A sliding beam runs in and out of a container spreader's main beam, and near the mouth its flanges need guiding sideways. This part holds the guide pad. Take the inner face of the main beam's floor, a plate 20 thick, as zero.

The sliding beam's flange is 40 thick, from 30 to 70 up. Its edge runs 30 from this part's face. In between go a shim and a nylon pad, 40 high and 300 long, centred on the flange's edge and held by two M8 screws, 200 apart, that reach 19 beyond the pad and shim.

Slewing with a 40 ft container presses the beam against this part with up to 15 kN; the drive's pinion stands on this part's side and pushes the beam away from it. The beam's tail is bulkier than the rest and has to pass this spot before the part is in place; afterwards only the outside of the floor plate can be reached. The same part serves under the roof, upside down. 1,600 a year.

Because the tail must pass first, the part can't be welded in. It becomes a loose block, held by three M16 bolts from outside, through the floor plate.

It is 300 long, as the pad, and 70 high, so that it backs the pad over the full height of the flange. The width of 50 keeps it steady: 15 kN at a height of 50 tips it with 750 N m, and with 25 from the bolts to the edge that asks 30 kN of three M16 bolts together.

The M16 threads are blind and 30 deep, at the middle and 130 either side. The pad's M8 threads enter the face at 50 up, 100 either side and 22 deep. They pass between the larger holes, with at least 18 of steel to the nearest.

Bright flat bar of S355 already has true faces, so the block needs only sawing, drilling and tapping. Zinc protects it, since it can't be painted with the beam.

The part in CadQuery (millimetres):

```python
"""Guide block."""

import math
import cadquery as cq

PITCH = {3: 0.5, 4: 0.7, 6: 1, 8: 1.25, 10: 1.5, 12: 1.75, 16: 2, 18: 2.5, 20: 2.5, 24: 3}


def plus_minus(value):
    return value, -value


def tap_blind(d, depth):
    """A blind thread with the core hole and drill point under it."""
    core, floor = (d - PITCH[d]) / 2, depth + 3 * PITCH[d]
    return (
        cq.Workplane("XZ")
        .polyline([
            (0, 0),
            (d / 2, 0),
            (d / 2, depth),
            (core, depth),
            (core, floor),
            (0, floor + core * math.tan(math.radians(31))),
        ])
        .close()
        .revolve(360, (0, 0), (0, 1))
    )


SLIDE_GAP = 30
EXTENSION_FLANGE_T = 40
EDGE_PAD = (EXTENSION_FLANGE_T, 300)
EDGE_SCREWS = plus_minus(100)
EDGE_THREAD = 22
GUIDE_HEIGHT = SLIDE_GAP + EXTENSION_FLANGE_T
GUIDE_BLOCK_W = 50
GUIDE_BOLTS = [-130, 0, 130]

# Carries an edge pad near the mouth. It is bolted from outside once the beam's tail has passed
part = cq.Workplane("XY").box(EDGE_PAD[1], GUIDE_BLOCK_W, GUIDE_HEIGHT, centered=(True, True, False))

guide_thread = tap_blind(16, 30)
for x in GUIDE_BOLTS:
    part = part.cut(guide_thread.translate((x, 0, 0)))

edge_thread = tap_blind(8, EDGE_THREAD).rotate((0, 0, 0), (1, 0, 0), 90)
for x in EDGE_SCREWS:
    part = part.cut(edge_thread.translate((x, GUIDE_BLOCK_W / 2, SLIDE_GAP + EXTENSION_FLANGE_T / 2)))

result = part
```
